The tilting head of a welding positioner hangs between the two side plates of an arm, on a stub pin at each side. The pin turns with the head, inside a bearing in the arm.

Distances run outward from the outer face of a 1 mm shim, 50 x 62 mm, that lies on the head.

- In the head: a bore of 50 mm, 40 mm deep, from -1 mm inward. The pin must sit there without play.
- In the arm: a sealed spherical roller bearing, 50 x 90 x 23 mm, from 5 to 28 mm. Its inner ring must be held both ways on the pin. The housing ends at 36 mm, and its inner lip has a bore of 82 mm.
- Worst radial load 33 kN, at the chain side.
- The pin goes in, and must come out again, from outside, with the head in place.
- Volume: 80 a year.

The bearing sets the diameter at 50 mm. From the head's face to the bearing's middle is 17.5 mm, so 33 kN bends the pin with 578 Nm, or 47 MPa. Strength is ample; 42CrMo4 is chosen for hard-wearing seats that survive being pressed in and drawn.

The shank is 50.03 mm and 38 mm long, a press fit that ends 3 mm short of the bore's floor. A collar of 60 mm, 5 mm thick, stops on the shim and is the inner ring's shoulder; it passes the housing's lip with 11 mm all round. The bearing's seat is 50.02 mm. A groove of 47 mm at 28 mm takes a standard circlip, which holds the ring from outside.

The pin ends level with the housing. An M12 thread, 24 mm deep, serves a puller; I estimate 35 kN to draw the pin, to be tested.

It is turned, and both seats are ground. Lead-in chamfers of 1 mm start the fits.

CAD program (CadQuery, mm):

```python
"""Tilt pin."""

from math import radians, tan
import cadquery as cq

LEAD = 1  # lead-in of seats and shaft ends
PITCH = {4: 0.7, 5: 0.8, 6: 1, 8: 1.25, 10: 1.5, 12: 1.75, 16: 2}
COLUMN_Y = 285
CHEEK_T, CHEEK_Y = 20, 310
INNER_Y = CHEEK_Y - CHEEK_T
BEARING_ID = 50
BEARING_W = 23
HOUSING_L = 34
HOUSING_LIP = 3
HOUSING_IN = 2  # it stands so far inside the cheek
HOUSING_Y = INNER_Y - HOUSING_IN
PIN_GROOVE_D, PIN_GROOVE_W = 47, 2.15  # DIN 471, 50 x 2
PIN_COLLAR, PIN_SHANK, PIN_PRESS = 60, 38, 0.03  # p6: about 35 kN draws it, and bearing and circlips keep it in
BEARING_PRESS = 0.02
PIN_SHIM = 1  # chosen on assembly, to take up the weldments' widths
PIN_Y = COLUMN_Y + PIN_SHIM
PIN_COLLAR_L = HOUSING_Y + HOUSING_LIP - PIN_Y
PIN_END = HOUSING_Y + HOUSING_L - PIN_Y
TILT_PULLER = 12
PULLER_THREAD = 24


def point_length(d):
    return d / 2 / tan(radians(59))


def core_depth(d, thread):
    """Depth of a blind tapping hole's full diameter."""
    return thread + 3 * PITCH[d]


def tapped_hole(d, thread):
    """A blind metric thread down -z."""
    core, depth = d - PITCH[d], core_depth(d, thread)
    return (
        cq.Workplane("XZ")
        .polyline([
            (0, 0), (d / 2, 0), (d / 2, -thread), (core / 2, -thread),
            (core / 2, -depth), (0, -depth - point_length(core)),
        ])
        .close()
        .revolve(360, (0, 0, 0), (0, 1, 0))
    )


PIN_GROOVE_Z = PIN_COLLAR_L + BEARING_W

shank, seat = BEARING_ID + PIN_PRESS, BEARING_ID + BEARING_PRESS
thread = TILT_PULLER

part = (
    cq.Workplane("XY", origin=(0, 0, -PIN_SHANK))
    .circle(shank / 2)
    .extrude(PIN_SHANK)
    .faces("<Z").edges().chamfer(LEAD)
    .faces(">Z").workplane()
    .circle(PIN_COLLAR / 2)
    .extrude(PIN_COLLAR_L)
    .faces(">Z").workplane()
    .circle(seat / 2)
    .extrude(PIN_END - PIN_COLLAR_L)
    .faces(">Z").edges().chamfer(LEAD)
)

groove = (
    cq.Workplane("XY", origin=(0, 0, PIN_GROOVE_Z))
    .circle(PIN_COLLAR / 2)
    .circle(PIN_GROOVE_D / 2)
    .extrude(PIN_GROOVE_W)
)

result = part.cut(groove).cut(tapped_hole(thread, PULLER_THREAD).translate((0, 0, PIN_END)))
```
